- Two of these hang a lamp's controller case on an upright pin each. The case must come off by hand.
- Datum: the upright pin's axis, z up, x toward the case.
- Upright friction pin: 4.8 mm, rising from a plate whose joint plane is z = -4. Its collar is 5.6 mm and reaches 0.85 mm past that plane; its lips open to 5.5 mm from 7.15 mm past it.
- Case wall: outer face at x = 6. It has a 4.84 mm hole along x with a 6 mm counterbore 0.8 mm deep, and a shoulder 7 mm behind the face. A circuit board lies 8.1 mm behind the face.
- A neighbouring connector ends 4.3 mm to one side of the datum.
- Load: a 2 N finger push on the case, 36.5 mm above, shared by the two: about 37 N·mm each.
- Indoors. 20,000 a year.

One end must snap into the case and the other must take a pin at right angles, so the part is an eye with a snap pin growing from its side. Acetal is chosen for the snap, which must spring many times.

The eye is 7.4 mm across and 7.8 mm tall, bored 4.84 mm with a 6 mm counterbore at each end. A 7.2 mm neck stops 0.2 mm short of the case, and a 5.6 mm collar enters its counterbore.

The pin is a 4.76 mm tube with a 3 mm bore and a 2 mm slot. Its two halves close on the way in, and the lips then open behind the shoulder. Four low ridges take up the play. The tip stops 0.3 mm before the board.

Even if the slotted part took the whole moment, its section modulus of about 3.8 mm³ gives 37 / 3.8 = 10 MPa.

The mould's halves form the eye. A slide draws the bore, which ends 1.3 mm before the eye's hole.

CAD program (OpenSCAD, mm):

```openscad
// Eye pin.

$fn = 96;

BEAM_W = 7.4;
BEAM_T = 7.8;
HALF = BEAM_T / 2;
HOLE_D = 4.84;       // at its narrowest; draft opens it to 4.9
BORE_D = 6;
BORE_T = 0.8;
RING_R = 3.6;
DRAFT = 0.5;
PIN_D = 4.76;
PIN_BORE = 3;
COLLAR_D = 5.6;
COLLAR_T = 1.7;
PIN_REACH = 7.9;
LIP_FROM = 7.15;
LIP_RISE = 0.38;
SLOT_W = 2;          // about 18 N to push a pin home and 26 N to draw it
SLOT_FROM = 1.8;
RIDGE_R = 0.4;       // friction ridges
RIDGE_CREST = 2.46;
RIDGE_L = 4.4;
EYE_NECK = 5.9;      // eye pin: from the eye's axis to the collar
eps = 0.1;

// How far a drafted wall moves sideways over a length.
function drift(length) = length * tan(DRAFT);

// The pin hole along z, with a counterbore at each end.
module pin_hole() {
    rotate_extrude()
        for (s = [0, 1])
            mirror([0, s])
                polygon([
                    [0, 0],
                    [HOLE_D / 2, 0],
                    [HOLE_D / 2 + drift(HALF - BORE_T), HALF - BORE_T],
                    [BORE_D / 2, HALF - BORE_T],
                    [BORE_D / 2 + drift(BORE_T + eps), HALF + eps],
                    [0, HALF + eps]
                ]);
}

// The eye, drafted both ways from its middle.
module eye() {
    r = BEAM_W / 2;
    rotate_extrude()
        polygon([
            [0, -HALF],
            [r - drift(HALF), -HALF],
            [r, 0],
            [r - drift(HALF), HALF],
            [0, HALF]
        ]);
}

// From the collar toward +x: a tube with friction ridges and two lips,
// ramped both ways so that a hand can draw it.
module pin_end() {
    radius = PIN_D / 2;
    rotate([0, 90, 0]) {
        cylinder(r = radius, h = LIP_FROM + 0.2);
        for (a = [45:90:315])
            rotate([0, 0, a])
                translate([RIDGE_CREST - RIDGE_R, 0, SLOT_FROM])
                    cylinder(r = RIDGE_R, h = RIDGE_L);
        for (s = [-1, 1])
            translate([0, s * LIP_RISE, 0])
                rotate_extrude()
                    polygon([
                        [0, LIP_FROM],
                        [radius - 0.3, LIP_FROM],
                        [radius, LIP_FROM + 0.25],
                        [radius - 0.42, PIN_REACH],
                        [0, PIN_REACH]
                    ]);
    }
}

// The slot that lets the pin end spring in.
module slot() {
    hull()
        for (x = [SLOT_FROM + SLOT_W / 2, PIN_REACH + SLOT_W])
            translate([x, 0, 0])
                cylinder(d = SLOT_W, h = 2 * PIN_D, center = true);
}

// The bore: straight in the neck, drafted from the collar to the tip.
module pin_bore() {
    rotate([0, 90, 0]) {
        translate([0, 0, BEAM_W / 2])
            cylinder(d = PIN_BORE, h = EYE_NECK - BEAM_W / 2 + eps);
        translate([0, 0, EYE_NECK])
            cylinder(r1 = PIN_BORE / 2,
                     r2 = PIN_BORE / 2 + drift(PIN_REACH + eps),
                     h = PIN_REACH + eps);
    }
}

difference() {
    union() {
        eye();
        rotate([0, 90, 0]) {
            cylinder(r = RING_R, h = EYE_NECK - 0.1);
            cylinder(d = COLLAR_D, h = EYE_NECK + COLLAR_T / 2);
        }
        translate([EYE_NECK, 0, 0]) pin_end();
    }
    pin_bore();
    translate([EYE_NECK, 0, 0]) slot();
    pin_hole();
}
```
